Please design the window over a toy robot's light-up face. Behind it, 26 blue LED dots must show when lit, and the rest should look dark.

Datum: the centreline at the lower edge of the opening, on the floor of the recess. The opening is a rounded shield 47.2 mm wide and 39.6 high, and widens 1° toward the front. The head around it is a sphere of 43 mm radius, centred 19.9 mm up and 30.1 behind the floor. A mask and a loose film, 1.2 mm together, lie on the floor, and you keep them there. Two round seats, 4.35 mm wide and 0.9 deep, sit at ±15.3 mm, 14.4 up, and mask and film have 4.5 mm holes over them. A 2 mm tapping screw comes through each from behind and reaches 5.5 mm past the seat. The opening's side edge on the robot's left has a hidden pocket 6 mm tall, from 18.9 to 24.9 up, which ends 3.3 in front of the floor. Children will poke it. 100,000 a year.

The window must pass light, hide what is unlit and survive fingers, so I mould it in smoked polycarbonate; clear styrene would crack sooner round the screws.

It is a dish, open at the back, with walls of about 1.5 mm. A solid lens filling the recess would be over 11 mm thick and would sink. The front follows the head's sphere and stands 0.1 mm proud. The sides leave about 0.1 mm at the foot and lean 0.6° for the pull.

The rim ends 1.2 mm above the floor, so it lands on the edge of the film and traps film and mask. Two 4.2 mm bosses reach past it to the seats and take the screws in blind holes 7.4 mm deep, so no screw breaks through the front. They widen slightly toward the front, which lets them leave the mould with the hollow. I gate it on the side edge, where the pocket hides the mark.

CAD program (CadQuery, mm):

```python
"""Visor. X runs sideways, Y up and Z to the front; the brief's datum lies at X 0, Y 224.1, Z 16.6."""

import math
import cadquery as cq

DRAFT = 1.0  # degrees, ribs and pockets
FINE_DRAFT = 0.6  # bosses and bores
PILOT_D = 1.6
BOSS_D = 4.2
FACE_Z, FACE_R, FACE_Y = 29.5, 43, 244
VISOR = [(6, 224.1), (15.5, 225), (21.1, 227.9), (22.9, 235), (23.9, 246), (23, 255.5), (20.6, 262), (14, 263.2), (5, 263.8)]
FLOOR_Z = 16.6
VISOR_FOOT = 15.7
MASK_T = 1
FILM_T = 0.2
FACE_SCREWS = [(-15.3, 238.5), (15.3, 238.5)]


def slope(degrees):
    return math.tan(math.radians(degrees))


def both_sides(half):
    """A symmetric outline from its right half, listed upward."""
    return half + [(-x, y) for x, y in half[::-1] if x]


def grown(points, by):
    """A polygon with every side moved outward."""
    p = [complex(*q) for q in points]
    turn = math.copysign(1, sum((a.conjugate() * b).imag for a, b in zip(p, p[1:] + p[:1])))
    out = [-1j * turn * (b - a) / abs(b - a) for a, b in zip(p, p[1:] + p[:1])]
    moved = [q + by * (m + n) / (1 + (m.conjugate() * n).real) for q, m, n in zip(p, out[-1:] + out, out)]
    return [(q.real, q.imag) for q in moved]


def ring(poles, z):
    """A closed curve inside the polygon of its poles."""
    # a uniform cubic B-spline passes its knots at (1, 4, 1) / 6 of three poles, parallel to the outer two
    points = [
        cq.Vector((a[0] + 4 * b[0] + c[0]) / 6, (a[1] + 4 * b[1] + c[1]) / 6, z)
        for a, b, c in zip(poles, poles[1:] + poles[:1], poles[2:] + poles[:2])
    ]
    start = cq.Vector((poles[2][0] - poles[0][0]) / 2, (poles[2][1] - poles[0][1]) / 2, 0)
    edge = cq.Edge.makeSpline(
        points,
        tangents=[start] + [None] * (len(points) - 1),
        periodic=True,
        parameters=[float(i) for i in range(len(points) + 1)],
        scale=False,
    )
    return cq.Wire.assembleEdges([edge])


def window(less, z0, z1, draft):
    rings = [ring(grown(both_sides(VISOR), -less - (z - z0) * slope(draft)), z) for z in (z0, z1)]
    return cq.Workplane(obj=cq.Solid.makeLoft(rings, True))


def ball(less):
    return cq.Workplane("XZ", origin=(0, FACE_Y, FACE_Z - FACE_R)).sphere(FACE_R - less)


def at_screws(solid):
    """Copies of a solid at the face screws, from the visor's foot up."""
    return (
        cq.Workplane("XY", origin=(0, 0, VISOR_FOOT))
        .pushPoints(FACE_SCREWS)
        .eachpoint(lambda loc: solid.moved(loc), True)
    )


def posts(z1):
    """Round posts from the visor's foot that widen toward z1."""
    high = z1 - VISOR_FOOT
    return at_screws(cq.Solid.makeCone(BOSS_D / 2, BOSS_D / 2 + high * slope(FINE_DRAFT), high))


def pilots(deep):
    """Pilot holes up from the visor's foot, with a lead-in."""
    r = (PILOT_D + 0.06) / 2
    hole = (
        cq.Workplane("XZ")
        .polyline([(0, -0.1), ((PILOT_D + 0.7) / 2, -0.1), (r, 0.3), (r - deep * slope(FINE_DRAFT), deep), (0, deep)])
        .close()
        .revolve(360, (0, 0, 0), (0, 1, 0))
    )
    return at_screws(hole.val())


room = window(1.6, FLOOR_Z - 1, 32, DRAFT).intersect(ball(1.4)).cut(posts(32))

visor = (
    window(0.1, FLOOR_Z + MASK_T + FILM_T, 32, FINE_DRAFT)
    .intersect(ball(-0.1))
    .cut(room)
    .union(posts(FLOOR_Z + 2))
    .cut(pilots(7.4))
)

result = visor
```
